- Joins a robot's touch screen to its front post and houses a camera, two loudspeakers and the screen's leads.
- Datum: the post cover's upright front face, its centre line, and the floor; mm.
- Post: four M5 screws from behind at x = ±30, heights 1,014 and 1,127. Their seats lie 9 behind the cover's face, reached through 14 mm holes. Leads come out of a 25 mm hole at height 1,040.
- Screen: flat back leaning 20°, VESA 75 (M4) centred 31.7 in front of the cover at height 1,081.6. Its sockets lie 15 below that centre, along the back.
- Camera: 97 × 30 × 23, M4 threads 75 apart in its back, an angled plug in one end that stands 8 out and is 12 × 7. Its front is centred 38 out at height 987, looking 51° down.
- Loudspeakers: 28 across, 5 thick.
- Pull or push of 100 N at the screen's top edge, height 1,202.
- 50 a year.

Three directions meet here: an upright post, a screen at 20° and a camera at 51°. A hollow nylon wedge, printed from powder, joins them in one piece without tooling.

It is 120 mm wide with 3 mm walls, about 61 mm deep at the foot and 8 at the top, which is what the lean leaves. A 56 × 44 mm window opens onto the screen's sockets.

Two cross straps, 7 mm thick, carry 12 mm bosses that pass the cover and seat on the post, so the thin cover is not clamped. The bosses hold M5 inserts. Their holes are 6.4 mm across, which common M5 heat-set inserts want; 6 mm would be 0.4 mm too tight. This leaves 2.8 mm of nylon round each hole. A 100 N pull at the top edge loads the upper pair with 100 × 188/113 = 166 N, or 83 N each.

The camera hangs from a slanted shelf. Two 8 mm channels let a screwdriver reach its screws past the lower strap, and a notch in the side wall lets its plug in and out. Each side wall has a seat and a slotted grille for a loudspeaker.

CAD program (build123d, mm):

```python
"""Neck. A wedge between the screen's back and the front post, with the camera hanging through its foot to look ahead and down under the screen.

Drawn in the screen's axes: x across, y up the screen and z out of its face, from a point on that face 69 in front of the cover and 1026 above the floor.
POST_IN, POST_OUT, UPRIGHT_Y, SCREEN_Y and EYE_Y count from the robot's middle, 230 behind the cover's face."""

import math
from build123d import *

PLAY = 0.3
POST_IN = 198
POST_OUT = 230
LINER_T = 3
PROFILE = 20
UPRIGHT_X, UPRIGHT_Y = 30, POST_IN + LINER_T + PROFILE / 2
TILT = 20
SCREEN_Y, SCREEN_Z = -299, 1026
HEAD_T = 16
LCD_BOARD_V = 50
VESA, VESA_V = 75, 65  # VESA 75
NECK_W, NECK_FOOT, NECK_TOP, NECK_WALL, NECK_STRAP = 120, -20, 135, 3, 7
NECK_SCREW_Z, NECK_STRAP_H = (1014, 1127), 14
NECK_BOSS = 12
DRIVER_WAY = 8
HEAD_CABLE_W, HEAD_CABLE_H = 56, 44  # the window at the display's sockets
EYE_Y, EYE_Z, EYE_DIP = -268, 987, 51  # the front camera's window, and its angle below the level: its 80 degree view runs from 11 degrees below the level to 1 degree past straight down
EYE_W = 97
EYE_H = 30
EYE_DEEP = 23
EYE_HOLES = 75
SPEAKER_D = 28
SPEAKER_V = 40
SPEAKER_DEEP = 37
HEAD = Plane((0, SCREEN_Y, SCREEN_Z), (1, 0, 0), (0, -math.cos(math.radians(TILT)), math.sin(math.radians(TILT)))).location
CAMERA_PLUG = (8, 12, 7)
CLEAR = {3: 3.4, 4: 4.5, 5: 5.5, 6: 6.6}
UP, DOWN = (Align.CENTER, Align.CENTER, Align.MIN), (Align.CENTER, Align.CENTER, Align.MAX)
SIDES = (1, -1)


def grid(w, l, at=(0, 0)):
    return [(at[0] + i * w / 2, at[1] + j * l / 2) for j in SIDES for i in SIDES]


def polar(r, angle):
    return r * math.cos(math.radians(angle)), r * math.sin(math.radians(angle))


NECK_BOLTS = [(s * UPRIGHT_X, z) for z in NECK_SCREW_Z for s in SIDES]
VESA_BOLTS = grid(VESA, VESA, (0, VESA_V))
EYE_WAY = Vector(0, *polar(1, 180 + EYE_DIP))
EYE = Plane(Vector(0, EYE_Y, EYE_Z) - EYE_WAY * EYE_DEEP, (1, 0, 0), EYE_WAY).location  # the front camera's back

post = Plane(HEAD.inverse() * Plane((0, -POST_OUT - PLAY, 0), (-1, 0, 0), (0, 1, 0)).location)
eye = Plane(HEAD.inverse() * EYE)
mid, high, web, side = (NECK_FOOT + NECK_TOP) / 2, NECK_TOP - NECK_FOOT, -HEAD_T - NECK_WALL, NECK_W / 2 - NECK_WALL
reach = POST_OUT + PLAY - UPRIGHT_Y - PROFILE / 2
with BuildPart() as neck:
    with BuildSketch(Plane.XY.offset(-HEAD_T)), Locations((0, mid)):
        RectangleRounded(NECK_W, high, 10)
    extrude(amount=-100)
    split(bisect_by=post, keep=Keep.BOTTOM)
    with BuildSketch(Plane.XY.offset(web)), Locations((0, mid)):
        RectangleRounded(2 * side, high - 2 * NECK_WALL, 10 - NECK_WALL)
    extrude(amount=-100, mode=Mode.SUBTRACT)
    with BuildSketch(post), Locations(*[(0, z) for z in NECK_SCREW_Z]):  # cross straps, whose bosses pass the cover and seat on the uprights
        Rectangle(2 * side + 2, NECK_STRAP_H)
    extrude(amount=-NECK_STRAP)
    with Locations(post), Locations(*NECK_BOLTS):
        Cylinder(NECK_BOSS / 2, reach, align=UP)
        with Locations((0, 0, reach)):
            Cylinder(6.4 / 2, 10, align=DOWN, mode=Mode.SUBTRACT)  # for M5 heat-set inserts
    with BuildSketch(eye):  # the camera's shelf
        Rectangle(2 * side + 2, CAMERA_PLUG[1] + 2)
        Rectangle(EYE_W - 4, EYE_H + 3)
        with GridLocations(EYE_HOLES, 0, 2, 1):
            Circle(CLEAR[4] / 2, mode=Mode.SUBTRACT)
    extrude(amount=-NECK_WALL)
    with Locations(eye.offset(-NECK_WALL)), GridLocations(EYE_HOLES, 0, 2, 1):  # the way to its screws, past the lower strap
        Cylinder(DRIVER_WAY / 2, 2 * EYE_DEEP, align=DOWN, mode=Mode.SUBTRACT)
    with BuildSketch(eye):  # its way in, and a notch in the side wall through which its plug is pushed and drawn
        SlotOverall(EYE_W + 1, EYE_H + 1)
        Rectangle(side - PLAY, EYE_H + 1, align=(Align.MIN, Align.CENTER))
        Rectangle(NECK_W, CAMERA_PLUG[1] + 4, align=(Align.MIN, Align.CENTER))
    extrude(amount=2 * EYE_DEEP, mode=Mode.SUBTRACT)
    with BuildSketch(Plane.XY.offset(web)):
        with Locations(*VESA_BOLTS):
            Circle(CLEAR[4] / 2)
        with Locations((0, LCD_BOARD_V)):
            RectangleRounded(HEAD_CABLE_W, HEAD_CABLE_H, 5)
    extrude(amount=NECK_WALL, mode=Mode.SUBTRACT)
    for s in SIDES:  # a seat and a grille for each loudspeaker
        wall = Plane((s * side, SPEAKER_V, -SPEAKER_DEEP), (0, 1, 0), (-s, 0, 0))
        with BuildSketch(wall):
            Circle(SPEAKER_D / 2 + 2)
            Circle(SPEAKER_D / 2 + PLAY, mode=Mode.SUBTRACT)
        extrude(amount=2)
        with BuildSketch(wall):
            for v, long in ((-8, 13), (-4, 20), (0, 22), (4, 20), (8, 13)):
                with Locations((v, 0)):
                    SlotOverall(long, 2.2, rotation=90)
        extrude(amount=-NECK_WALL, mode=Mode.SUBTRACT)

result = neck.part
```
